Four of these carry a 24.9 kg drone on its skids, so we need 80 a year. The leg leans outward 27 degrees from plumb. Stations run down its axis from the body's floor.

- The body's blind socket takes a 20 mm round leg from 12 mm above the floor to 38 mm below, with M3 bolts at 17 and 30 mm.
- A clamp for the battery plate is bolted at 154.2 mm, and one for a hanging rod at 259 mm, both M3. Their bores are about 20.1 mm.
- The skid's clamp holds the leg's lower end from 414 to 448 mm. The skid's axis lies at 460 mm.

All bolts run fore and aft. A hard landing at 3 g pushes each foot straight up with 183 N. The clamps are pinched tight on the leg.

Because the leg leans, a landing bends it as well as pressing it. From the socket's mouth to the skid the sideways lever is (460 - 38) x sin 27° = 192 mm, so the bending moment is 35 N m.

A 20 mm tube with a 1.5 mm wall has a section modulus of 375 mm³, which gives 94 MPa. 7075-T6 yields near 500 MPa, and that margin is for landings on one foot and for knocks. The metal wall also stands the pinch of the clamps.

It is a plain sawn length of 460 mm, drilled in a jig. The 3.2 mm bolt holes run fore and aft, so they lie on the neutral axis when the leg bends outward and hardly weaken it. They also set the height and the angle of both clamps without measuring.

CAD program (CadQuery, mm):

```python
"""Leg."""

import math
import cadquery as cq

BODY_BOTTOM = -36
SPLAY = 27
LEG_D = 20
LEG_WALL = 1.5
LEG_TOP = -12
LEG_BOLTS = (17, 30)
LEG_HOLE = 3.2
SKID_S = 460
TEE_FLOOR = 12
SHELF_RISE = 22
TRAY_Z = -193
ROD_PIVOT_S = 345
FITTING_BOLT = 86
COS = math.cos(math.radians(SPLAY))
LEG_CROSS_BOLTS = ((BODY_BOTTOM - TRAY_Z) / COS - SHELF_RISE, ROD_PIVOT_S - FITTING_BOLT)  # they set height and angle of leg clamp and rod fitting

LEG_LENGTH = SKID_S - TEE_FLOOR - LEG_TOP

leg = (
    cq.Workplane("XY", origin=(0, 0, -LEG_TOP - LEG_LENGTH))
    .circle(LEG_D / 2)
    .circle(LEG_D / 2 - LEG_WALL)
    .extrude(LEG_LENGTH)
)

bolt_holes = (
    cq.Workplane("YZ")
    .pushPoints([(0, -s) for s in (*LEG_BOLTS, *LEG_CROSS_BOLTS)])
    .circle(LEG_HOLE / 2)
    .extrude(LEG_D, both=True)
)

result = leg.cut(bolt_holes)
```
